This see-through panel covers the user's side of a weight tower. Datum: x from the tower's middle (negative to the front), height from the floor, d outward from its middle plane.

- **Inside:** weights reach d = 50. Two 20 mm steel bars at x = ±84 reach d = 92.5 and may back the panel.
- **Selector knob:** 48 mm across, at x = 0, working from height 130 to 686. A trim frame behind the opening will cover 21 mm of its edge all round.
- **Fixing:** M5 threads at x = ±306.6, d = 63.7, heights 330 and 930, in steel tabs at 45 degrees.
- **Counter:** two 3.5 mm screws from behind, at x = −198, heights 1,071 and 1,243.
- **Limits:** a fascia starts at height 1,338. Keep clear of a tie flange at x = −339 to −223, height 120 to 216, and of a 50 mm stub at x = 228, height 62.

People lean on it. 300 a year.

Members should see the weights but not lean on them, so I use 4 mm tinted acrylic. At 300 a year a laser-cut sheet with two hot bends needs no mould.

The face lies at d = 97 outside and 93 inside, half a millimetre in front of the steel bars, which stop it when someone leans on it. At x = ±279 the sheet bends back by 45 degrees, with an 8 mm inside radius, and lands flat on the tabs. These side facets also stiffen it.

The slot is 116 mm wide. With the trim on, 74 mm stays open, 13 mm on each side of the knob. It runs from 70 to 1,192 mm.

The screw holes are 7 mm for M5: over the 600 mm between them acrylic grows about 1.3 mm in 30 degrees, and would crack in tight holes.

The facets end at 240 mm. Below that the face narrows to x = −218 beside the flange and slopes away above the stub. The top stops 1 mm under the fascia.

CAD program (CadQuery, mm):

```python
"""Front shroud."""

import math
import cadquery as cq


def polar(r, angle):
    return cq.Vector(r * math.cos(math.radians(angle)), r * math.sin(math.radians(angle)))


def mirrored(corners):
    return [*corners, *[(-x, *rest) for x, *rest in reversed(corners)]]


HALF = 25  # half the depth of the flat oval tubes
TOWER_HALF = 350
BEND_R = 8
HOOD_Z = 1358
HOOD_WEB = 56
BAND_H = 20
PANEL = 4
SCREW_HOLE = 7
FACET, FACET_INSET = 41, 30
SHROUD_FACE, SHROUD_HALF, SHROUD_TOP, FACET_FOOT = HOOD_WEB + FACET, TOWER_HALF - FACET_INSET, HOOD_Z - BAND_H - 1, 240
SHROUD_FLAT = SHROUD_HALF - FACET
FRONT_SKIRT = [(-265, FACET_FOOT), (-265, 225), (-218, 225), (-218, 90), (-170, 50), (160, 50), (265, 145), (265, FACET_FOOT)]
SLOT_W = 116
SLOT_TOP = 1192
SLOT_FOOT = 70
TAB_Z = (330, 930)
TAB_HOLE = 26
TAB_CORNER = cq.Vector(TOWER_HALF - HALF, HOOD_WEB - PANEL * 2 ** 0.5 - (FACET_INSET - HALF))
FACET_SCREW = TAB_CORNER + polar(TAB_HOLE, 135) + polar(PANEL, 45)
COUNTER_AT = cq.Vector(-198, 1157)
COUNTER_SCREWS = (-86, 86)

# The section of the bent sheet, with sharp bends
section = mirrored([
    (SHROUD_FLAT - PANEL * math.tan(math.radians(22.5)), SHROUD_FACE - PANEL),
    (SHROUD_HALF - PANEL / 2 ** 0.5, HOOD_WEB - PANEL / 2 ** 0.5),
    (SHROUD_HALF, HOOD_WEB),
    (SHROUD_FLAT, SHROUD_FACE),
])

panel = (
    cq.Workplane("XZ", origin=(0, SHROUD_TOP, 0))
    .polyline(section)
    .close()
    .extrude(SHROUD_TOP - FACET_FOOT)
    .edges("|Y and >>Z[-2]")
    .fillet(BEND_R)
    .edges("|Y and >Z")
    .fillet(BEND_R + PANEL)
)

skirt = cq.Workplane("XY", origin=(0, 0, SHROUD_FACE)).polyline(FRONT_SKIRT).close().extrude(-PANEL)
panel = panel.union(skirt)

slot = (
    cq.Workplane("XY")
    .center(0, (SLOT_TOP + SLOT_FOOT) / 2)
    .slot2D(SLOT_TOP - SLOT_FOOT, SLOT_W, 90)
    .extrude(SHROUD_FACE)
)
counter_holes = (
    cq.Workplane("XY")
    .pushPoints([(COUNTER_AT.x, COUNTER_AT.y + y) for y in COUNTER_SCREWS])
    .circle(2)
    .extrude(SHROUD_FACE)
)
panel = panel.cut(slot).cut(counter_holes)

for way in (-1, 1):
    facet = cq.Plane(origin=(way * FACET_SCREW.x, 0, FACET_SCREW.y), xDir=(0, 1, 0), normal=(-way, 0, -1))
    screws = (
        cq.Workplane(facet)
        .pushPoints([(y, 0) for y in TAB_Z])
        .circle(SCREW_HOLE / 2)
        .extrude(PANEL + 1)
    )
    panel = panel.cut(screws)

result = panel
```
